In a screw pump, the shaft turns true but the rotor's axis orbits 10 mm off centre. I want the link between them. Take the shaft's pin joint as datum; the rotor's is 184 mm behind it, with its pin parallel. Each joint has a hardened pin, 12 m6 × 50, held in the link, that rocks in a bush in the shaft's or rotor's head. The heads are 35 mm in diameter and end 17 mm past the pin, toward the link's middle. They taper to 32 mm over their last 5 mm, and are turned down to 32 mm from 12 to 20 mm on the pin's other side, where the link rocks over them. The bought rubber boots that keep the grease in fit a 54 mm socket and a 35 mm neck, and must cover the pins' ends.

Peak torque is 115 N m. Discharge pressure of 6 bar on a 100 mm circle also pushes the link endwise. It runs at 350 rpm in corrosive sludge, inside a 102 mm casing. We make 12 pumps a year.

The orbit of 10 mm over 184 makes the link rock by 3.1 degrees. I turn it in one piece from 316 bar, with a socket bored in each end and the pin holes reamed across.

Each socket is 54 mm outside to suit the boot and 37 inside, which leaves 1 mm round the 35 mm head. At 3.1 degrees the head's tip moves 0.9 mm sideways and the socket's mouth, 18 mm from the pin, 1.0 mm, but at both places the head is only 32 mm thick and has 2.5 mm of room. Its full 35 mm ends 12 mm from the pin, where the movement is 0.7 mm. The bore goes 20 mm past the pin, so the tip has 3 mm free at its end. The pin is 4 mm shorter than the socket is wide, so its ends lie below the surface and the boot seals over them. The holes are reamed to 11.97 for a press fit.

Torque puts 2.6 kN on each end of a pin and thrust 2.4 kN, together 3.5 kN. The pin fills 6.5 mm of each wall, and on 6.5 × 12 mm that is 45 MPa. Between the sockets the rod is solid, 40 mm thick, which leaves more room for the sludge to pass.

CAD program (build123d, mm):

```python
"""Coupling rod."""

from build123d import *

JOINTS_Y = (420, 604)
JOINT_PIN_SEAT = 11.97  # reamed undersize, for the pin's press fit
SOCKET_D = 54
SOCKET_BORE = 37
SOCKET_L = 44
ROD_END = 18
CUT = Mode.SUBTRACT
DOWN = (Align.CENTER, Align.CENTER, Align.MAX)


def toward(point, way, x_dir=None):
    """A place whose z points along way."""
    return Plane(point, x_dir=x_dir, z_dir=way).location


def outline(*corners):
    """A face through corners (x, y), or (x, y, radius) where they are rounded."""
    with BuildSketch() as face:
        Polygon(*[c[:2] for c in corners], align=None)
        for x, y, radius in (c for c in corners if len(c) > 2):
            fillet(face.vertices().sort_by_distance((x, y, 0))[0], radius)
    return face.sketch


def half_section(*corners):
    """What a turned piece is revolved from: corners (diameter, z), or (diameter, z, chamfer)."""
    points = [Vector(c[0] / 2, c[1]) for c in corners]
    rim = []
    for k, (corner, p) in enumerate(zip(corners, points)):
        sides = points[k - 1], points[(k + 1) % len(points)]
        rim += [p + (q - p).normalized() * corner[2] for q in sides] if len(corner) > 2 else [p]
    return Plane.XZ * outline(*[(p.X, p.Y) for p in rim])


def bores(d, depth, *places):
    """Plain holes in the open part, each down the z of its place."""
    with Locations(*places):
        Cylinder(d / 2, depth, align=DOWN, mode=CUT)


length, d, bore, depth = JOINTS_Y[1] - JOINTS_Y[0], SOCKET_D, SOCKET_BORE, ROD_END + 20
a, b = -ROD_END, length + ROD_END
with BuildPart() as part:
    revolve(half_section((bore, a, 1), (d, a, 1), (d, a + SOCKET_L), (40, a + SOCKET_L), (40, b - SOCKET_L), (d, b - SOCKET_L), (d, b, 1), (bore, b, 1),
                         (bore, b - depth), (0, b - depth), (0, a + depth), (bore, a + depth)), Axis.Z)
    bores(JOINT_PIN_SEAT, d, *[toward((0, d / 2, z), (0, 1, 0)) for z in (0, length)])

result = part.part
```
